A serving robot rolls on four swivel casters that are taller than its chassis plate is high. This part holds one caster above the plate. Heights count from the plate's upper face, radii from the swivel axis.

- Chassis plate: 6 mm steel with an 86 mm round hole on the axis. It can be tapped anywhere outside the hole.
- Caster: plate 56 by 56 mm, seated 26 mm up, facing down. Its four M5 screws lie on a 44 mm square and come from below.
- Wheel: 50 mm across, 22 mm wide, trailing 17 mm. It swivels all the way round and must never touch.
- Load: 300 N upward through the wheel, in any swivel position, with knocks from 10 mm floor strips.
- Floors are mopped daily.
- 24,000 a year.

The caster pushes this part up off the plate, so the fixings must hold it down wherever the wheel points. Three ears stand 120 degrees apart with their screws at 54 mm radius. The sides of that triangle pass 27 mm from the axis and the wheel trails only 17, so no ear is ever unloaded.

With the wheel toward one ear, that ear takes 300 × (1/3 + 2/3 × 17/54) = 163 N. Eight millimetres from the wall, on a root 14 by 5 mm, this gives about 22 MPa. The rest is kept for knocks, and the roots are rounded 2 mm.

At 24,000 a year a die pays, so it is cast in A380. The side wall is 3 mm with 2 degrees of draft, and its 86 mm mouth matches the plate's hole. The crown is 4 mm. Bosses 3 mm high give the caster's M5 screws 7 mm of thread. Holes are drilled and tapped in a jig.

The part in CadQuery (millimetres):

```python
"""Caster dome."""

import math
import cadquery as cq

WALL = 3
CLEAR = {3: 3.4, 4: 4.5, 5: 5.5, 6: 6.6}
CHASSIS_Z = 36
CHASSIS_T = 6
CHASSIS_TOP = CHASSIS_Z + CHASSIS_T
CASTER_H = 68
CASTER_PITCH = 44
DOME_R, DOME_EAR_R, DOME_EARS = 43, 54, (60, 180, 300)  # the caster lifts its dome, so the ears stand evenly round it


def lean(height, degrees):
    return abs(height) * math.tan(math.radians(degrees))


def polar(radius, degrees):
    return radius * math.cos(math.radians(degrees)), radius * math.sin(math.radians(degrees))


def stud(origin, d, length, draft):
    """A drafted round that is d across at its origin and narrows as it rises."""
    return cq.Workplane(obj=cq.Solid.makeCone(d / 2, d / 2 - lean(length, draft), length, cq.Vector(*origin)))


def pad(origin, width, length, radius, height, draft):
    """A rounded rectangle that narrows as it rises from its origin."""
    less = lean(height, draft)
    foot = cq.Sketch().rect(width, length).vertices().fillet(radius)
    top = cq.Sketch().rect(width - 2 * less, length - 2 * less).vertices().fillet(radius - less)
    return (
        cq.Workplane("XY", origin=origin)
        .placeSketch(foot, top.moved(cq.Location(cq.Vector(0, 0, height))))
        .loft(ruled=True)
    )


DOME_H, DOME_T, DOME_BOSS, DOME_EAR_T = CASTER_H - CHASSIS_TOP, 4, 3, 5
CASTER_SCREWS = [polar(CASTER_PITCH / math.sqrt(2), 90 * k) for k in range(4)]


def dome_casting():
    top = DOME_H + DOME_T
    part = stud((0, 0, 0), 2 * (DOME_R + WALL), top, 2).edges(">Z").fillet(5)

    ear = pad((DOME_EAR_R - 4, 0, 0), 22, 14, 6, DOME_EAR_T, 3)
    for angle in DOME_EARS:
        part = part.union(ear.rotate((0, 0, 0), (0, 0, 1), angle))
    # the inside corners where the ears meet the dome
    part = part.edges().filter(
        lambda e: 1 < e.Center().z < 2 * DOME_EAR_T
        and math.hypot(e.Center().x, e.Center().y) < DOME_R + WALL
    ).fillet(2)

    for x, y in [*CASTER_SCREWS, (0, 0)]:  # the middle one takes the sprue
        part = part.union(stud((x, y, top), 11, DOME_BOSS, 8))
    # the feet of the bosses
    part = part.edges("%CIRCLE").filter(
        lambda e: abs(e.Center().z - top) < 0.01 and e.radius() < 11
    ).fillet(1)

    room = stud((0, 0, 0), 2 * DOME_R, DOME_H, 2).edges(">Z").fillet(2)
    return part.cut(room)


result = (
    dome_casting()
    .copyWorkplane(cq.Workplane("XY", origin=(0, 0, DOME_H + DOME_T + DOME_BOSS)))
    .pushPoints([polar(DOME_EAR_R, angle) for angle in DOME_EARS])
    .hole(CLEAR[5])
    .pushPoints(CASTER_SCREWS)
    .hole(5)  # M5
)
```
